A chair seat with M8 bolts in a 150 x 250 mm pattern must be joined to a narrower steel channel, 80 mm wide with 8 mm corner radii, that runs fore and aft below it. We need 100,000 a year of a cross member that is welded on the channel's top, one at the front pair of bolts and one at the rear, and that takes up to 900 N up or down at either bolt; the channel ends 10 mm beyond the front bolt line and 8 mm beyond the rear one. A flat bar, 60 mm wide, runs out of the channel's rear end, with its upper face 24 mm below the channel's top. Below the channel's front end a gap opens to 16 mm and shuts again whenever the sitter rocks, and fingers must be kept out of it.

The bolts stand 43 mm outside the channel's flat top, so 900 N bends the member with 39 N m. A flat strip, 34 x 3 mm, has a modulus of 51 mm³ and would see 760 MPa. Turning one edge into a lip 26 mm high raises the modulus to about 520 mm³ and brings the stress to 75 MPa, well within S355.

The lip hangs just beyond the channel's end, so at the front it also covers the 16 mm gap. It falls to 15 mm at the tips, where the bending is small. One shape serves both ends, turned round. At the rear the lip hangs 23 mm below the channel's top and clears the bar by 1 mm, so it can't be made deeper.

It is blanked and bent from 3 mm sheet, 176 mm long, and powder coated. The bolt holes are slots, 9 x 11 mm, long in the fore-and-aft direction, to take up error in the 250 mm spacing after welding.

The model, in FreeCAD:

```python
"""Plate strap."""

import math

import FreeCAD as App
import Part
from FreeCAD import Vector

SHEET_T = 3
PLATE_W = 80
STRAP_X = 75
STRAP_L, STRAP_W, STRAP_LIP, STRAP_TIP, STRAP_CORNER, SLOT_L = 176, 34, 26, 15, 6, 11
CLEAR_M8 = 9


def edges_along(shape, direction):
    return [
        e
        for e in shape.Edges
        if abs(e.tangentAt(e.FirstParameter).dot(direction)) > 0.999
    ]


LIP = [
    (STRAP_L / 2, 0),
    (STRAP_L / 2, STRAP_TIP),
    (PLATE_W / 2, STRAP_LIP),
    (-PLATE_W / 2, STRAP_LIP),
    (-STRAP_L / 2, STRAP_TIP),
    (-STRAP_L / 2, 0),
]
lip_wire = Part.makePolygon([Vector(x, -STRAP_W / 2, z) for x, z in LIP + LIP[:1]])
lip = Part.Face(lip_wire).extrude(Vector(0, STRAP_W, 0))
for z, radius in ((STRAP_TIP, 4), (STRAP_LIP, 12)):
    corners = [
        e
        for e in edges_along(lip, Vector(0, 1, 0))
        if abs(e.CenterOfMass.z - z) < 0.01
    ]
    lip = lip.makeFillet(radius, corners)

r = CLEAR_M8 / 2
s = (SLOT_L - CLEAR_M8) / 2
slot_wire = Part.Wire(
    [
        Part.Arc(Vector(r, s, 0), Vector(0, s + r, 0), Vector(-r, s, 0)).toShape(),
        Part.LineSegment(Vector(-r, s, 0), Vector(-r, -s, 0)).toShape(),
        Part.Arc(Vector(-r, -s, 0), Vector(0, -s - r, 0), Vector(r, -s, 0)).toShape(),
        Part.LineSegment(Vector(r, -s, 0), Vector(r, s, 0)).toShape(),
    ]
)
slot = Part.Face(slot_wire).extrude(Vector(0, 0, SHEET_T))
slots = [slot.translated(Vector(x, 0, 0)) for x in (-STRAP_X, STRAP_X)]

# Lies lip up; on the channel the lip hangs down. The front strap's lip guards the gap below the channel's front end
back, front = STRAP_W / 2, -STRAP_W / 2
bend = 2 * SHEET_T


def point(y, z):
    return Vector(-STRAP_L / 2, y, z)


def line(start, end):
    return Part.LineSegment(point(*start), point(*end)).toShape()


def bend_arc(start, end, radius):
    d = radius * math.sqrt(0.5)
    middle = point(front + bend - d, bend - d)
    return Part.Arc(point(*start), middle, point(*end)).toShape()


profile = Part.Wire(
    [
        line((back, 0), (front + bend, 0)),
        bend_arc((front + bend, 0), (front, bend), bend),
        line((front, bend), (front, STRAP_LIP)),
        line((front, STRAP_LIP), (front + SHEET_T, STRAP_LIP)),
        line((front + SHEET_T, STRAP_LIP), (front + SHEET_T, bend)),
        bend_arc((front + SHEET_T, bend), (front + bend, SHEET_T), bend - SHEET_T),
        line((front + bend, SHEET_T), (back, SHEET_T)),
        line((back, SHEET_T), (back, 0)),
    ]
)
strap = Part.Face(profile).extrude(Vector(STRAP_L, 0, 0)).common(lip)
corners = [
    e
    for e in edges_along(strap, Vector(0, 0, 1))
    if abs(e.CenterOfMass.y - back) < 0.01
]
result = strap.makeFillet(STRAP_CORNER, corners).cut(slots)
Part.show(result)
```
